- Job: carry a mower's blade holder on the engine's crankshaft and turn it.
- Datum: the engine's mounting face, measured downward along the shaft.
- Shaft: 22.2 mm in diameter, ending at 80.2 mm, with a 4.76 mm key that ends at 76.2 mm. A 3/8-24 UNF bolt in its end draws everything upward.
- Above: a pulley, whose lower face at 22 mm takes the bolt's force.
- Below: a steel channel that holds the blade, its flat top at 87 mm. Nuts stand on it 37 mm from the axis, and its two sides rise 11 mm above it, 30 mm from the axis.
- The shaft passes a 44 mm hole in the deck.
- Load: 14 N m at 3,000 rpm, and shocks from stones.
- 400 a year.

The two faces set the length: 87 − 22 = 65 mm. The shaft ends 6.8 mm inside the sleeve, so the bolt pulls the blade holder against the sleeve and never bottoms on the shaft.

The sleeve is welded to the holder, so I choose S235, which welds well, and turn it from bar. The outside is 36 mm. That clears the deck's hole by 4 mm all round and leaves room for a weld inside the nuts.

The bore is 22.225 mm, a close sliding fit, with 1 mm lead-ins. The keyway is 4.8 mm wide and is broached right through. Its floor lies 13.5 mm from the axis, which leaves 4.5 mm of wall.

At 14 N m the key pushes with 1,260 N. It bears on about 52 × 1.9 mm of the sleeve, or 13 MPa, so there is a wide reserve for a blade that hits a stone.

The part in CadQuery (millimetres):

```python
"""Blade sleeve. z = 0 is its lower end, 87 mm below the engine's mounting face; z points up the shaft."""

import cadquery as cq

EDGE = 0.5
LEAD_IN = 1
CRANKSHAFT_BORE, CRANKSHAFT_KEYWAY = 22.225, 4.8  # 7/8 inch, in the hubs that slide onto it
ADAPTER_D = 36
ADAPTER_L = 65


def keyway_top(shaft, high):
    """From the axis to the floor of a hub's keyway, for a key so high (DIN 6885)."""
    return round(shaft / 2 + 0.4 * high + 0.5, 1)


def ring(bore, d, length, edge, mouth):
    return (
        cq.Workplane("XY")
        .circle(d / 2)
        .extrude(length)
        .edges("%CIRCLE")
        .chamfer(edge)
        .faces(">Z")
        .workplane()
        .hole(bore)
        .edges("%CIRCLE")
        .edges(cq.selectors.RadiusNthSelector(0))
        .chamfer(mouth)
    )


keyway = cq.Workplane("XY").box(
    keyway_top(CRANKSHAFT_BORE, CRANKSHAFT_KEYWAY),
    CRANKSHAFT_KEYWAY,
    ADAPTER_L,
    centered=(False, True, False),
)
sleeve = ring(CRANKSHAFT_BORE, ADAPTER_D, ADAPTER_L, EDGE, LEAD_IN).cut(keyway)

result = sleeve
```
